A heater's motor stands on a steel tray inside the air duct, with its run capacitor beside it. The capacitor's tags are live and need a cover.

Datum: tray floor; x from the tray's middle, y from the motor's axis.

- Tray: upright lips at both ends, inner faces at x = ±100, 36 mm high and 3 mm thick, with 3 mm inside bends at their feet.
- Lip holes: 5.5 mm for ST4.8 screws driven from outside, 18 mm up, at y = −230 and −150.
- Capacitor: 50 mm across, lying along x from −75 to 17 at y = −200, its top 56.5 mm up. Tags reach x = 26.
- Four leads and an earth wire leave toward the motor through a rubber grommet for a 20 mm hole. Two of the leads and the earth wire come up beside the capacitor, through a grommet in the tray's floor at x = 65, y = −165.
- The motor's base reaches y = −73; the duct's wall has a 302 mm radius, with its axis 76 mm up.
- Cooling air with dust; vibration.
- 3,000 a year.

The cover has to keep fingers and loose wires off the tags, and carries nothing. A folded hood in 1.2 mm galvanised DX51D does this without paint.

It is a lid with four skirts. The two end skirts stand exactly between the tray's lips, 200 mm apart outside, and have 3.7 mm pilot holes, so the four screws pull them against the lips.

The lid's underside is 67 mm above the floor, 11 mm over the capacitor. Beyond the tags there are 73 mm of length for the leads to turn. All skirts end 3.5 mm above the floor, so they don't ride on the lips' bends.

The hood is 121 mm wide, centred on y = −190. It stays 56 mm from the motor's base and well inside the duct. The grommet's hole is in the skirt that faces the motor, 30 mm up and at x = 40, beside the space where the leads turn.

CAD program (FreeCAD, mm):

```python
"""Capacitor cover.

The origin's height is the motor's axis, 76 mm above the tray's floor; the tray's middle is at x = 575.
"""

import FreeCAD as App
import Part
from FreeCAD import Vector

SHEET = 1.2
PILOT = 3.7
GROMMET_HOLE = 20
SHAFT_H = 76
TRAY_X = (472, 678)
TRAY_GROMMET_AT = (640, -165)
TRAY_T, TRAY_LIP = 3, 36  # the tray's thickness and the height of its lips
HOOD_Y, HOOD_W, HOOD_H, HOOD_SCREW_Y = -190, 120, 68, (-230, -150)

TRAY_Z = -SHAFT_H

(x0, x1), top, low = TRAY_X, TRAY_Z + HOOD_H, TRAY_Z + TRAY_T + 0.5
x, y = (x1 - x0 - SHEET) / 2 - TRAY_T, HOOD_W / 2


def strip(half, t, width):
    """A lid with a skirt at each end, half its length (to the skirts' mid-thickness) given; the inside radius is one thickness."""

    def block(length, height, r):
        box = Part.makeBox(length, width, height, Vector(-length / 2, -width / 2, 0))
        edges = [
            e
            for e in box.Edges
            if e.BoundBox.ZMin > height / 2 and e.BoundBox.XLength < 0.01
        ]
        return box.makeFillet(r, edges)

    height = top - low
    outside = block(2 * half + t, height + t / 2, 2 * t)
    inside = block(2 * half - t, height - t / 2, t)
    return outside.cut(inside)


cover = (
    strip(x, SHEET, HOOD_W - 5)
    .fuse(strip(y, SHEET, 2 * x - 5).rotated(Vector(0, 0, 0), Vector(0, 0, 1), 90))
    .removeSplitter()
    .translated(Vector((x0 + x1) / 2, HOOD_Y, low))
)

screw_holes = [
    Part.makeCylinder(
        PILOT / 2, x1 - x0, Vector(x0, screw_y, TRAY_Z + TRAY_LIP / 2), Vector(1, 0, 0)
    )
    for screw_y in HOOD_SCREW_Y
]

# for the motor's leads
grommet_hole = Part.makeCylinder(
    GROMMET_HOLE / 2,
    8,
    Vector(TRAY_GROMMET_AT[0] - 25, HOOD_Y + HOOD_W / 2 - 4, TRAY_Z + 30),
    Vector(0, 1, 0),
)

result = cover.cut(screw_holes).cut(grommet_hole)
Part.show(result)
```
